- Lower half of a gripper's hub. It holds an outer bag and an inner bag, with powder between them.
- Datum: top face, z = 0, on the axis.
- Lid above: pilot 70 mm across and 1.5 mm deep; M3 screws on radius 45 every 60° from 0°, reaching 5 mm in; a 3 mm dowel at 90° on radius 45.
- Inner bag: neck 60 mm outside, flange 66.8 mm across and 2 mm thick, to be sealed against the lid.
- Outer bag: 100 mm inside, with a bead 3 mm high and 97.6 mm in bore. A cloth hem 0.5 mm thick goes over the bead. The bag's wall is 1 mm, and the cloth covers it. A band clamp round both, 102.6 mm inside when shut, reaches 11 mm below the top face.
- Vacuum comes down at 35°, radius 45, through a 3 mm way with a 4 x 1.5 O-ring. Powder mustn't go up it; a porous plug, 6 x 4 mm, is available.
- Powder is poured in at 200°, radius 42, through an 11 mm hole in the lid.
- Load: 330 N sideways, 162 mm below the top. Five a year.

Nearly every seal here is round, so I turn the ring from 6061-T6 in two chuckings, then drill and tap it.

The outside is 100 mm to fit the bag, and the bore 60.2 mm to pass the neck. The seat for the flange is 70 mm across and 3.1 mm deep. The lid's pilot takes 1.5 mm of that, so the 2 mm flange is squeezed to 1.6 mm while the metal faces meet. The flange starts narrower than the seat, which gives the rubber room to spread.

Round the outside, a groove 4.5 mm high and 1 mm deep takes bead and hem together. It can't hold or seal them alone: the band does that, by squeezing the 1.5 mm of bag and cloth to 1.3 mm against the ring. The filling hole is threaded M10 for a screw plug and lies outside the flange's seat. The vacuum way has the O-ring's recess on top and the porous plug's hole below.

The side load is 54 N m. Spread over six screws, the worst carries 54 / (6 x 0.045 / 2) = 400 N, or 80 MPa in an M3. A height of 12 mm leaves their threads blind.

CAD program (build123d, mm):

```python
"""Large ring. Its top face lies at z = -20 here, since z = 0 is the top of the lid."""

import math
from types import SimpleNamespace
from build123d import *

PITCH = {3: 0.5, 4: 0.7, 5: 0.8, 6: 1, 10: 1.5}
TAP_DRILL = {3: 2.5, 4: 3.3, 5: 4.2, 6: 5, 10: 8.5}
UNDER_TAP = 3  # pitches of drilled hole under a blind thread
LEAD_IN = 0.5
PLAY = 0.2  # across the inner bag's neck and the O-ring
PRESS = 0.02  # of a dowel in its reamed hole
PROFILE = 20
HALF = PROFILE / 2
KEY_DEPTH = 1
TABLE_Z = 45.5
TABLE_T = 7.5
TABLE_TOP = TABLE_Z + TABLE_T
SHORT_DOWEL_L = 8
SADDLE_T = 9
SADDLE_SEAT = TABLE_TOP + SADDLE_T - KEY_DEPTH
GRIPPER_X = 88
RAM_D = 28
RAM_FRONT = -HALF - 2 * SADDLE_SEAT - RAM_D
GRIPPER_Z, WRIST_REACH = 314, 32
SKIN_T = 0.5
LINER_T = 1
BAG_WALL = SKIN_T + LINER_T
SQUEEZE = 0.2
GASKET_GAP = 1.6
PILOT_L = 1.5
RING_H = 12
RING_HEAD = 1.5
RING_TAP = 8
FILL_TAP = 9
LID_DOWEL_D = 3
LID_DOWEL_ANGLE = 90
BEAD_ROOM = 4.5
BEAD_GROOVE = 1
FILTER_L = 4
LARGE = SimpleNamespace(
    bag_d=100, length=182.5, belly=2.5, collar_t=2, collar_h=31, seam_w=7, seam_top=-33, seam_turn=8, dart=59, dart_w=2, dart_zs=(-124, -154),
    slit=90, clamp_zs=(-8, -24), inner_d=80, neck_d=60, flange_d=66.8, seat_d=70, lid_t=20, bolt_r=45, bolts=range(0, 360, 60), bolt_l=25,
    fill=200, fill_r=42, fill_m=10, filter_d=6, seal_bore=4, seal_cord=1.5, seal_seat=1.15,
    air=15, air_r=24, vacuum=35, port_m=5, port_tap=4.5, port_face_d=8, way_d=3, tube_d=6,
)
SMALL = SimpleNamespace(
    bag_d=50, length=97, belly=0, collar_t=2.5, collar_h=23, seam_w=3.5, seam_top=-62, seam_turn=45, dart=45, dart_w=3.5, dart_zs=(-62, -94),
    slit=115, clamp_zs=(-14,), inner_d=34, neck_d=24, flange_d=28.4, seat_d=30.4, lid_t=13, bolt_r=19.6, bolts=range(45, 360, 90), bolt_l=20,
    fill=270, fill_r=19.6, fill_m=6, filter_d=4.5, seal_bore=3, seal_cord=1, seal_seat=0.75,
    air=152, air_r=9, vacuum=180, port_m=3, port_tap=3.8, port_face_d=6, way_d=2, tube_d=4,
)
for g in (LARGE, SMALL):
    g.hub_d = g.bag_d + 2 * (BAG_WALL - SQUEEZE)
    g.collar_d, g.notch_w = g.hub_d + 2 * g.collar_t, g.port_face_d + 1
    g.port_z, g.ring_z = -g.lid_t / 2, -g.lid_t
    g.port_r, g.pilot_z, g.bag_top = g.hub_d / 2 - 0.5, g.ring_z - PILOT_L, g.ring_z - RING_HEAD - PLAY - SKIN_T
    g.seal_d, g.hem_r = g.seal_bore + 2 * g.seal_cord + PLAY, g.bag_d / 2 - BEAD_GROOVE + PLAY
    g.tip_z = g.bag_d / 2 + BAG_WALL - g.length
SMALL_X, SMALL_Y, SMALL_Z = -44, -24, 205
GRIPPER_Y = RAM_FRONT + WRIST_REACH
DOWN = (Align.CENTER, Align.CENTER, Align.MAX)
Z = Vector(0, 0, 1)


def at(origin, out=Z, along=None):
    """A place whose z points out of a face."""
    return Plane(origin=origin, x_dir=along, z_dir=out).location


def polar(r, angle, z=0):
    return Vector(r * math.cos(math.radians(angle)), r * math.sin(math.radians(angle)), z)


def hole(d, depth):
    Cylinder(d / 2, depth, align=DOWN, mode=Mode.SUBTRACT)


def blind_thread(m, depth):
    hole(m, depth)
    hole(TAP_DRILL[m], depth + UNDER_TAP * PITCH[m])


LARGE.place, SMALL.place = Pos(GRIPPER_X, GRIPPER_Y, GRIPPER_Z), Pos(SMALL_X, SMALL_Y, SMALL_Z)
g = LARGE

outside, bore, seat = g.bag_d / 2, (g.neck_d + PLAY) / 2, g.seat_d / 2
floor, groove = -PILOT_L - GASKET_GAP, -RING_HEAD - BEAD_ROOM
with BuildPart() as body:
    with BuildSketch(Plane.XZ):
        with Locations((0, g.ring_z)):
            Polygon((outside, 0), (seat, 0), (seat, floor), (bore + LEAD_IN, floor), (bore, floor - LEAD_IN), (bore, LEAD_IN - RING_H),
                    (bore + LEAD_IN, -RING_H), (outside - LEAD_IN, -RING_H), (outside, LEAD_IN - RING_H), (outside, groove), (outside - BEAD_GROOVE, groove),
                    (outside - BEAD_GROOVE, -RING_HEAD), (outside, -RING_HEAD), align=None)
    revolve(axis=Axis.Z)
    with Locations(*[polar(g.bolt_r, a, g.ring_z) for a in g.bolts]):
        blind_thread(3, RING_TAP)
    with Locations(polar(g.bolt_r, LID_DOWEL_ANGLE, g.ring_z)):
        hole(LID_DOWEL_D - PRESS, SHORT_DOWEL_L / 2)
    with Locations(polar(g.fill_r, g.fill, g.ring_z)):
        blind_thread(g.fill_m, FILL_TAP)
    with Locations(polar(g.bolt_r, g.vacuum, g.ring_z)):
        hole(g.seal_d, g.seal_seat)
        hole(g.way_d, RING_H)
    with Locations(at(polar(g.bolt_r, g.vacuum, g.ring_z - RING_H), -Z)):
        hole(g.filter_d, FILTER_L)

result = body.part
```
